The edge of a round robot's floor plate, and what hangs under it, must be hidden at front and rear. The same part should serve both ends: 600 a year.

Levels are from the plate's top, which is 108 mm above the floor; radii from the robot's axis.

1. The plate has a radius of 210 and is 8 mm thick. It has 4.5 mm holes at radius 200, 15 and 42 degrees each side of the middle.
2. M4 screws pass up through these holes and also hold the body cover above, which has an outside radius of 215 and ends at level 0.
3. Side skirts begin 55 degrees each side.
4. Caster wheels swing out to radius 229, and their tops are 65 mm above the floor.
5. Above that height the casters' forks stay within radius 207 and within 34 mm of their swivels; their tops are 86 mm above the floor. The swivels stand 78 mm each side of the middle and 141 mm from the axle line at the front, 92 and 146 mm at the rear.
6. The robot can press it against an obstacle with 185 N.
7. Mop water and disinfectant reach it.

The casters set the depth of this skirt. Their wheels swing out past the body, so the skirt must end above them: its lower edge is 66 mm above the floor, 1 mm over the wheels' tops.

It is a band with an outside radius of 215 and a 3 mm wall, flush with the cover above and 0.4 mm below it. The wall clears the plate's edge by 2 mm. Over the last 8 mm it tucks in by 2 mm.

Four lugs hang under the plate at the given holes. Each has a 3.5 mm foot with a 4.5 mm hole between two cheeks that stiffen it and are 10 mm deep at their inner ends. They hang beside the casters' forks, clear of them. The screw that holds the cover thus clamps the skirt too, and no extra fastener is needed. The round band meets an obstacle at one place, so the lugs don't share the load evenly: one of the inner two can take nearly all 185 N. At the skirt's lower edge that would bend a lug with a 2 mm foot, and cheeks only 3 mm deep at their inner ends, with about 5.5 N m, and its cheeks would see about 46 MPa beside the screw's head. An outer lug would fare worse. Of a push met there, 42 degrees round, 137 N lies along the cheeks, but these would be only 10 mm deep beside the head, against 12 mm at the inner lugs, and see about 58 MPa, besides some twist. The foot would suffer too: the lug levers on its inner end, 8 mm from the screw, which would pull the foot against the head with about 690 N and bend it with about 60 MPa. ABS yields at 40 to 45 MPa, so such lugs would be too weak. With the deeper cheeks and thicker feet, the cheeks of all four see about 27 MPa, besides the outer lugs' twist, and the feet under 20. The cheeks' inner ends lie 4 mm above the forks' tops; where the cheeks reach lower than these, they are at least 34.5 mm from the swivels. M4 x 16 screws reach 4.5 mm into the cover.

ABS, injection moulded and painted, stands water. Disinfectants with alcohol or quaternary ammonium can crack it where the screws stress it, so those in use must first be tried on a skirt that is screwed down. The band is drawn forward, and slightly bevelled upper and lower edges give it draft. The feet are thicker than the wall, so the band's face can sink a little in front of them; a mark that shows is filled before painting. The screw holes lie across the draw and are drilled afterwards. As it is symmetrical, one mould serves both ends.

The part in FreeCAD (millimetres):

```python
"""End skirt."""

import math

import FreeCAD as App
import Part
from FreeCAD import Vector

SKIRT_Z = 66
FLOOR_T = 8
PLATE_TOP = 108
SHELL_TOP = 248
BASE_R = 215
WALL = 3
SHELL_R = BASE_R - WALL
SHELL_H = SHELL_TOP - PLATE_TOP
SEAM = 0.4
SEAM_ANGLE = 55
SKIRT_H, SKIRT_CHIN, SKIRT_TUCK = PLATE_TOP - SKIRT_Z, 8, 2
DRAFT = 0.55
LUG_R, LUG_W, LUG_CHEEK, LUG_H, SKIRT_LUG_T = 200, 16, 2.2, 22, 3.5
SKIRT_LUG_END = 10  # depth of the cheeks at their inner ends: they take a push at the skirt's lower edge
END_LUGS = (-42, -15, 15, 42)
CLEAR = {3: 3.4, 4: 4.5, 5: 5.5, 6: 6.6, 12: 13}  # ISO 273 clearance holes


def sin(angle):
    return math.sin(math.radians(angle))


def cos(angle):
    return math.cos(math.radians(angle))


def tan(angle):
    return math.tan(math.radians(angle))


def polar(radius, angle):
    return radius * sin(angle), -radius * cos(angle)


def polygon(points):
    """A closed wire through the points."""
    return Part.makePolygon(points + points[:1])


def turned(*profile):
    """A solid of revolution about Z from (radius, z) corners."""
    face = Part.Face(polygon([Vector(r, 0, z) for r, z in profile]))
    return face.revolve(Vector(0, 0, 0), Vector(0, 0, 1), 360)


def sector(half_angle, reach=400):
    """The wedge about the front between two seams, less the seams' gap."""
    tip = -SEAM / 2 / sin(half_angle)
    x, y = polar(reach, half_angle)
    corners = [(0, tip), (-x, y + tip), (-x, -reach), (x, -reach), (x, y + tip)]
    face = Part.Face(polygon([Vector(px, py, -reach) for px, py in corners]))
    return face.extrude(Vector(0, 0, 2 * reach))


def lug_root(x):
    """The y at which a lug is wholly inside the wall."""
    return -math.sqrt((SHELL_R + 1) ** 2 - max(abs(x) - LUG_W / 2, 0) ** 2)


def shell_lug(angle, foot, end):
    """A foot with two cheeks, drawn standing on z = 0. The skirt's are turned over, to hang under the floor plate."""
    x, y = polar(LUG_R, angle)
    root, tip = lug_root(x), y + LUG_W / 2
    half, inner = LUG_W / 2, LUG_W / 2 - LUG_CHEEK

    def section(at, d):
        """The lug's outline at y = at, drawn in by d all round."""
        corners = [(-half + d, d), (half - d, d), (half - d, LUG_H - d), (inner + d, LUG_H - d),
                   (inner + d, foot - d), (-inner - d, foot - d), (-inner - d, LUG_H - d), (-half + d, LUG_H - d)]
        return polygon([Vector(x + px, at, pz) for px, pz in corners])

    lug = Part.makeLoft([section(root, 0), section(tip, (tip - root) * tan(DRAFT))], True, True)
    side = [(root, -1), (tip, -1), (tip, end), (root, LUG_H - 1)]
    face = Part.Face(polygon([Vector(-BASE_R, py, pz) for py, pz in side]))
    lug = lug.common(face.extrude(Vector(2 * BASE_R, 0, 0)))
    return lug.common(Part.makeCylinder(SHELL_R + 1, 2 * SHELL_H, Vector(0, 0, -SHELL_H)))


low, high, bevel = -SKIRT_H, -SEAM, 0.15  # the bevel is the edges' draft
band = turned((BASE_R, high), (SHELL_R, high - bevel), (SHELL_R, low + SKIRT_CHIN), (SHELL_R - SKIRT_TUCK, low + bevel),
              (BASE_R - SKIRT_TUCK, low), (BASE_R, low + SKIRT_CHIN))
band = band.common(sector(SEAM_ANGLE))

hang = App.Placement(Vector(0, 0, 0.05 - FLOOR_T), App.Rotation(Vector(0, 1, 0), 180)).toMatrix()
band = band.fuse([shell_lug(angle, SKIRT_LUG_T, SKIRT_LUG_END).transformed(hang) for angle in END_LUGS]).removeSplitter()

for angle in END_LUGS:
    x, y = polar(LUG_R, angle)
    band = band.cut(Part.makeCylinder(CLEAR[4] / 2, SKIRT_H, Vector(x, y, -SKIRT_H / 2)))

result = band
Part.show(result)
```
